A robot puts a microplate down here and takes it up again by its other sides. The nest stands still on a post while a turntable turns beneath it. Datum: the post's top face on the axis, z up.

- Round the post a fixed sleeve with a 20 mm bore reaches up to z 8.5. Two M3 screws come up through the post at y ±6 and stand 5 mm proud.
- The turntable's face is at z 9.5. Its collar, radius 59 to 62, reaches z 11, and a bearing inside it must stay dry. Beyond radius 74 the turntable rises to z 13 on one side.
- The plate measures 127.76 x 85.48 mm, long side along x, and weighs 200 g. Total play should be 0.5 to 0.9 mm. The gripper's pads come no lower than 5 mm above its underside.

Drops get spilled, and it is wiped with ethanol. Yearly need: 200.

The plate's corners reach 77 mm from the axis, over the turntable's step at z 13. The floor is therefore at z 15. The nest is milled from 6061-T6 plate and anodised: stem and outline first, then the floor and fences in soft jaws.

A 19.95 mm stem centres it in the sleeve and takes the two screws. The disc is 146 mm across, 1 mm inside the step.

Eight short fences leave 128.4 x 86.2 mm, so the play is 0.64 and 0.72 mm. They are 4.5 mm high, under the pads, with a 1.2 mm lead-in at 45 degrees. Corners and sides between them stay open, so liquid runs off.

A groove 2 mm deep in the underside, from radius 58 to 71, clears the collar by 1 mm. The rim left outside it makes drops fall beyond the collar, away from the bearing.

CAD program (build123d, mm):

```python
"""Nest. The regrip station, which stands still on the post: a plain disc with a low fence on each side of the plate's four corners.
The post's top face, the brief's datum, lies at z 31 here."""

from math import cos, pi, radians, sin
from typing import NamedTuple
from build123d import *

BASE_TURN = -11.5
SEAT_Z = 17
SOCKET_ANGLE, SOCKET_R, SOCKET_Z = 45, 172, 15
MAIN_H = 15
POST_D = 20
POST_Z = 6
STEM_Z = 31
RING_TOP = 33
RING_PINS = [(18, 0), (-18, 0)]
TABLE_TOP = 38
COLLAR_R, COLLAR_T, COLLAR_TOP = 62, 3, 42  # it keeps spills from the bearing and the slip ring
STEP_Z = 44
NEST_R, NEST_Z, NEST_FLOOR, NEST_TOP, NEST_LEAD = 73, 41, 46, 50.5, 1.2
SIDE_FENCE, END_FENCE = (42, 57), (16, 24)  # where each of the eight begins and ends along its wall
NEST_L, NEST_W = 128.4, 86.2  # SBS nest, for a plate of 127.76 x 85.48
TOWER_TOP = 774
BAND_H = 7
SPINE_LEFT = -41
SPINE_RIGHT = 55
SPINE_WALL = 5
WEB_Y = 100
PORTS = [(46, 83), (-45.5, 79), (-45.5, 150), (24, 163)]  # screw ports
RAIL_HOLES = [754 - 60 * k for k in range(12)]
BLOCK_Y = 72
BLOCK_Z = 160.5
SENSOR_X, SENSOR_Z = 21, 759
BELT_X, BELT_Y, DRIVE_Z, IDLER_Z, CLAMP_Z = -23.5, 106, 66, 771, 176  # lift belt
CLAMP_T = 4.6
CLAMP_RISE = 8.5
WEIGHT_X = 7
WEIGHT_Y = 132.5
WEIGHT_Z = 652.5
WEIGHT_L = 80
SHOE_T = 3
TRIMS = 4
TRIM_T = 3
FEED_Y = 91
FEED_Z = 440
LUG_X = 22.5
PITCH = 3
BELT_T = 1.3
DRIVE_TEETH = 24
TOWER_MOTOR = (82, 98)
ELBOW_MOTOR = (0, 200)
WRIST_MOTOR = (6, 113)
MOTOR_PLATE_T = 3
UPPER_ARM, FOREARM, ELBOW_Z, WRIST_Z, GRIPPER_Z = 218, 204, 175, 122.5, 106
ELBOW_POSE, WRIST_POSE = 172, 22
DECK_Z = 9
DECK_T = 2
SHAFT_TOP = -2
ARM_Z = -7
BELLY_Z = -11
FORE_Z = -3
FORE_BELLY_Z = -6.5
FLANGE_Z = -24.5
SHELL_FLAT = ELBOW_Z + FLANGE_Z - WRIST_Z - 0.3
HUB_Z = WRIST_Z + DECK_Z - ELBOW_Z
FRAME_TOP = -5
FRAME_Z = -9
CHEEK_X = 50.5
BOSS_Z = -26
GUIDE_Y = 62.5
SCREW_Y = 64
SCREW_Z = -27.9
GEAR_M = 0.5
GEAR_TEETH = 32
MOTOR_TEETH = 26
GEAR_RISE = 16
GEAR_SPAN = GEAR_M * (GEAR_TEETH + MOTOR_TEETH) / 2
SLIDER_X = 18
SLIDER_Z = -19
SLIDER_H = 13.5
SLIDER_REACH = 29.5
ROOT_Y = 78.5
ROOT_Z = -34
FINGER_T = 6
UP, DOWN, LEFT, RIGHT, FRONT, BACK = Rot(0, 0, 0), Rot(180, 0, 0), Rot(0, -90, 0), Rot(0, 90, 0), Rot(90, 0, 0), Rot(-90, 0, 0)
BASE = Rot(0, 0, BASE_TURN)
SOCKET = Rot(0, 0, SOCKET_ANGLE) * Location(Plane((SOCKET_R, 0, SOCKET_Z), (0, 1, 0), (1, 0, 0)))
TOWER_DRIVE = Pos(*TOWER_MOTOR, TABLE_TOP) * Rot(0, 180, 0)
MOTOR_PLATE = Pos(*TOWER_MOTOR, TABLE_TOP - MOTOR_PLATE_T)
LIFT_DRIVE = Pos(SPINE_LEFT, BELT_Y, DRIVE_Z) * RIGHT
IDLER = Pos(SPINE_LEFT, BELT_Y, IDLER_Z) * LEFT
WEIGHT = Pos(WEIGHT_X, WEIGHT_Y, WEIGHT_Z)
CONTROLLER = Location(Plane((SPINE_RIGHT + 6, 116, 250), (0, 1, 0), (1, 0, 0)))
ARM = Pos(0, -UPPER_ARM, ELBOW_Z)
ELBOW = ARM * Rot(0, 0, ELBOW_POSE)
FORE = ELBOW * Pos(0, -FOREARM, WRIST_Z - ELBOW_Z)
WRIST = FORE * Rot(0, 0, WRIST_POSE)
GRIPPER = WRIST * Pos(0, 0, GRIPPER_Z - WRIST_Z)
ELBOW_DRIVE, WRIST_DRIVE = (Pos(*at, DECK_Z + DECK_T) * Rot(0, 180, 0) for at in (ELBOW_MOTOR, WRIST_MOTOR))
GRIP_DRIVE = Pos(CHEEK_X, SCREW_Y + GEAR_SPAN * cos(radians(GEAR_RISE)), SCREW_Z + GEAR_SPAN * sin(radians(GEAR_RISE))) * RIGHT
GRIP_BOARD = Pos(0, 25, -12) * Rot(0, 180, 0)
BRACKETS = [Pos(SPINE_RIGHT - SPINE_WALL, FEED_Y + 2.5, FEED_Z - 30) * LEFT, Pos(LUG_X, FEED_Y + 2.5, ELBOW_Z - 6) * RIGHT * Rot(0, 0, 180)]
JAWS = [Pos(s * SLIDER_X, 0, 0) for s in (1, -1)]
ROOTS = [Pos(s * SLIDER_REACH, ROOT_Y, ROOT_Z) * way for s, way in ((1, RIGHT), (-1, LEFT))]
ADD, CUT, KEEP = Mode.ADD, Mode.SUBTRACT, Mode.INTERSECT
THREAD_PITCH = {1.6: 0.35, 2: 0.4, 2.5: 0.45, 3: 0.5, 4: 0.7, 5: 0.8, 6: 1}
CLEARANCE = {1.6: 1.8, 2: 2.4, 2.5: 2.9, 3: 3.4, 4: 4.5, 5: 5.5}


def polar(r, angle):
    return r * cos(radians(angle)), r * sin(radians(angle))


def around(r, n, start=0):
    return [polar(r, start + 360 * k / n) for k in range(n)]


def both_sides(*spots):
    return [(s * x, y) for x, y in spots for s in (1, -1)]


def level(spots, z, way=UP):
    return [Pos(x, y, z) * way for x, y in spots]


def tip_r(teeth):
    return teeth * PITCH / (2 * pi) - 0.38


def disc(d, z0, z1, mode=ADD):
    with Locations((0, 0, (z0 + z1) / 2)):
        Cylinder(d / 2, abs(z1 - z0), mode=mode)


CLAMPS = [Pos(BELT_X, BELT_Y + s * (tip_r(DRIVE_TEETH) + BELT_T), z) * way for s, z, way in ((-1, CLAMP_Z, BACK), (1, WEIGHT_Z + CLAMP_RISE, FRONT * Rot(0, 0, 180)))]
WEIGHT_ENDS = [Pos(0, 0, WEIGHT_L / 2), Pos(0, 0, -WEIGHT_L / 2) * Rot(0, 180, 0)]
SERVO_HOLES, FLAT_HOLES, ARM_HOLES = both_sides((15.5, 15.5), (15.5, -15.5)), around(15, 3, 90), both_sides((24, 250), (24, 271))
ARM_BOSSES, FORE_BOSSES = both_sides((29, 62), (29, 150), (29, 215)), [(-14.5, 78), (31, 78), (-21, 168), (31, 168)]
HOOD_POSTS, POST_H, SHOE_HOLES = both_sides((17, 23), (46.5, 273)), 25, both_sides((25, 10))
POST_TOP = DECK_Z + DECK_T + POST_H
CONTROLLER_HOLES, GRIP_BOARD_HOLES = both_sides((25, 40), (25, -40)), both_sides((18, 0))
BOARD_T = 1.6
CAP, BUTTON, SUNK, PAN = "ISO4762", "ISO7380", "ISO10642", "ISO7045"


class Screws(NamedTuple):
    """A set of like screws. Places lie on the tapped face, z out of it; grip is what they clamp; frames carry the set into the product."""
    kind: str
    d: float
    length: float
    grip: float
    places: list
    frames: list = [UP]

    def head_d(self):
        return {CAP: 1.5 * self.d + 1, BUTTON: 1.9 * self.d, SUNK: 2.24 * self.d, PAN: {3: 5.6}.get(self.d, 2 * self.d)}[self.kind]

    def tap(self, through=0):
        pitch = THREAD_PITCH[self.d]
        depth = self.length - self.grip + 2 * pitch
        with Locations(*self.places):
            disc(self.d, -(through or depth), 0, CUT)
            if not through:
                disc(self.d - pitch, -depth - 3 * pitch, 0, CUT)

    def clear(self, recess=0):
        with Locations(*self.places):
            disc(CLEARANCE[self.d], 0, self.grip, CUT)
            if self.kind == SUNK:
                with Locations((0, 0, self.grip - self.head_d() / 4)):
                    Cone(0, self.head_d() / 2, self.head_d() / 2, mode=CUT)
            if recess:
                disc(self.head_d() if self.kind == SUNK else round(2 * self.head_d() + 1.4) / 2, self.grip, self.grip + recess, CUT)


FINGERS = [GRIPPER * jaw * root for jaw, root in zip(JAWS, ROOTS)]
SCREWS = {
    "Post screw": Screws(CAP, 3, 10, 2.5, level(around(6, 2), POST_Z, DOWN), [BASE]),
    "Nest screw": Screws(CAP, 3, 30, STEM_Z - POST_Z, level(around(6, 2, 90), STEM_Z, DOWN), [BASE]),
    "Inner ring screw": Screws(CAP, 5, 20, 11, level(around(32.5, 8, 22.5), SEAT_Z, DOWN), [BASE]),
    "Outer ring screw": Screws(CAP, 5, 12, 3.3, level(around(52.5, 8, 22.5), SEAT_Z + MAIN_H)),
    "Base wheel screw": Screws(CAP, 4, 12, 5.5, level(around(75, 4), SEAT_Z), [BASE]),
    "Slip ring screw": Screws(CAP, 3, 6, 0, level(RING_PINS, RING_TOP)),  # their heads stand free in holes of the turntable, so the housing floats
    "Socket plate screw": Screws(BUTTON, 3, 8, 1.5, level(both_sides((26.5, 0)), 0), [BASE * SOCKET]),
    "Spine screw": Screws(CAP, 5, 20, 8.5, level(PORTS, STEP_Z, DOWN)),
    "Cap screw": Screws(CAP, 5, 20, BAND_H + 3, level(PORTS, TOWER_TOP)),
    "Rail screw": Screws(CAP, 4, 14, 9.7, [Pos(0, WEB_Y, z) * FRONT for z in RAIL_HOLES[:9:2] + RAIL_HOLES[-1:]]),
    "Tower motor screw": Screws(SUNK, 3, 6, MOTOR_PLATE_T, level(SERVO_HOLES, 0), [TOWER_DRIVE]),
    "Motor plate screw": Screws(BUTTON, 4, 8, MOTOR_PLATE_T, level([(28, -14), (28, 11)], 0), [MOTOR_PLATE]),
    "Sensor screw": Screws(BUTTON, 3, 8, 4, [Pos(SENSOR_X, WEB_Y, SENSOR_Z) * FRONT]),
    "Lift motor screw": Screws(BUTTON, 3, 8, SPINE_WALL, level(SERVO_HOLES, 0), [LIFT_DRIVE]),
    "Idler screw": Screws(BUTTON, 5, 10, 3, [UP], [IDLER]),
    "Idler plate screw": Screws(BUTTON, 4, 8, 3, level([(-24, 11), (-24, -11)], 0), [IDLER]),
    "Clamp screw": Screws(SUNK, 3, 10, CLAMP_T, level([(-7.5, y) for y in (-12, 0, 12)], 0), CLAMPS),
    "Trim screw": Screws(BUTTON, 3, 20, SHOE_T + TRIMS * TRIM_T, level(SHOE_HOLES, 0), [WEIGHT * WEIGHT_ENDS[0]]),
    "Shoe screw": Screws(SUNK, 3, 8, SHOE_T, level(SHOE_HOLES, 0), [WEIGHT * WEIGHT_ENDS[1]]),
    "Bracket screw": Screws(SUNK, 3, 6, 3, [UP], BRACKETS),
    "Controller screw": Screws(BUTTON, 3, 12, 6 + BOARD_T, level(CONTROLLER_HOLES, -6), [CONTROLLER]),
    "Blue lower screw": Screws(CAP, 4, 55, 51, [Pos(SPINE_RIGHT, 97, 183) * RIGHT]),
    "Blue upper screw": Screws(CAP, 4, 10, 5, [Pos(SPINE_RIGHT, 97, 618) * RIGHT]),
    "Grey cover screw": Screws(CAP, 4, 60, 55, [Pos(SPINE_LEFT, 97, z) * LEFT for z in (218, 658)]),
    "Block screw": Screws(CAP, 4, 10, 5.5, [Pos(x, BLOCK_Y, BLOCK_Z + z) * FRONT for x, z in both_sides((13, 13), (13, -13))]),
    "Arm screw": Screws(CAP, 4, 14, 4, level(ARM_HOLES, ARM_Z), [ARM]),
    "Arm deck screw": Screws(BUTTON, 3, 8, DECK_T, level(ARM_BOSSES, DECK_Z), [ARM]),
    "Belly screw": Screws(SUNK, 3, 10, ARM_Z - BELLY_Z, level(ARM_BOSSES[2:], ARM_Z, DOWN), [ARM]),
    "Hood post screw": Screws(SUNK, 3, 6, DECK_T, level(HOOD_POSTS, DECK_Z + DECK_T, DOWN), [ARM]),
    "Hood screw": Screws(BUTTON, 3, 16, 11, level(HOOD_POSTS, POST_TOP), [ARM]),
    "Flat motor screw": Screws(BUTTON, 3, 6, DECK_T, level(FLAT_HOLES, 0), [ARM * ELBOW_DRIVE, FORE * WRIST_DRIVE]),
    "Wheel screw": Screws(SUNK, 3, 10, 5, level(around(9.7, 3, 90), SHAFT_TOP), [ELBOW, WRIST]),
    "Capsule screw": Screws(BUTTON, 3, 6, 2, level(around(9.5, 3, 30), 3), [ELBOW, WRIST]),
    "Hub screw": Screws(CAP, 4, 16, 7.5, level(around(14, 4, 45), HUB_Z, DOWN), [ELBOW]),
    "Forearm deck screw": Screws(BUTTON, 3, 8, DECK_T, level(FORE_BOSSES, DECK_Z), [FORE]),
    "Forearm belly screw": Screws(SUNK, 3, 8, FORE_Z - FORE_BELLY_Z, level(FORE_BOSSES, FORE_Z, DOWN), [FORE]),
    "Shell screw": Screws(SUNK, 3, 25, SHELL_FLAT - DECK_Z, level([(x, FOREARM + y) for x, y in around(28, 3, 90)], DECK_Z), [FORE]),
    "Gripper screw": Screws(BUTTON, 3, 10, FRAME_TOP - FRAME_Z, level(around(9.5, 3, 30), FRAME_TOP, DOWN), [GRIPPER]),
    "Lid screw": Screws(BUTTON, 3, 6, 2.5, level(both_sides((14, 47)), FRAME_TOP), [GRIPPER]),
    "Collar screw": Screws(SUNK, 3, 8, -FRAME_TOP - 0.3, level(both_sides((17, -11)), FRAME_TOP), [GRIPPER]),
    "Housing screw": Screws(SUNK, 3, 12, 6, level([*both_sides((21, 46)), (0, -16.5)], BOSS_Z, DOWN), [GRIPPER]),
    "Grip board screw": Screws(BUTTON, 3, 6, BOARD_T, level(GRIP_BOARD_HOLES, 0), [GRIPPER * GRIP_BOARD]),
    "Grip rail screw": Screws(CAP, 3, 8, 3, level([(x, GUIDE_Y) for x in (-40, 0, 40)], FRAME_Z, DOWN), [GRIPPER]),
    "Slider screw": Screws(CAP, 3, 16, SLIDER_H, level(both_sides((5, GUIDE_Y - 7.5), (5, GUIDE_Y + 7.5)), SLIDER_Z, DOWN), [GRIPPER * j for j in JAWS]),
    "Grip motor screw": Screws(PAN, 1.6, 3, 1.4, level(both_sides((4.5, 0)), 0), [GRIPPER * GRIP_DRIVE]),
    "Camera screw": Screws(SUNK, 2, 8, FRAME_TOP - FRAME_Z, level(both_sides((7, 83)), FRAME_Z), [GRIPPER]),
    "Finger screw": Screws(CAP, 3, 12, FINGER_T, [UP], FINGERS),
}

with BuildPart() as nest:
    disc(2 * NEST_R, NEST_Z, NEST_FLOOR)
    disc(2 * NEST_R - 4, NEST_Z, COLLAR_TOP + 1, CUT)  # its rim is a drip edge outside the turntable's collar
    disc(2 * (COLLAR_R - COLLAR_T - 1), NEST_Z, NEST_FLOOR)
    disc(POST_D - 0.05, STEM_Z, NEST_Z)
    with BuildSketch(Plane.XY.offset(NEST_FLOOR)):
        with GridLocations(sum(SIDE_FENCE), NEST_W + NEST_R, 2, 2):
            Rectangle(SIDE_FENCE[1] - SIDE_FENCE[0], NEST_R)
        with GridLocations(NEST_L + NEST_R, sum(END_FENCE), 2, 2):
            Rectangle(NEST_R, END_FENCE[1] - END_FENCE[0])
        Circle(NEST_R, mode=KEEP)
    extrude(amount=NEST_TOP - NEST_FLOOR)
    with BuildSketch(Plane.XY.offset(NEST_TOP - NEST_LEAD)):
        Rectangle(NEST_L, NEST_W)
    extrude(amount=NEST_LEAD, taper=-45, mode=CUT)
    SCREWS["Nest screw"].tap()

result = nest.part
```
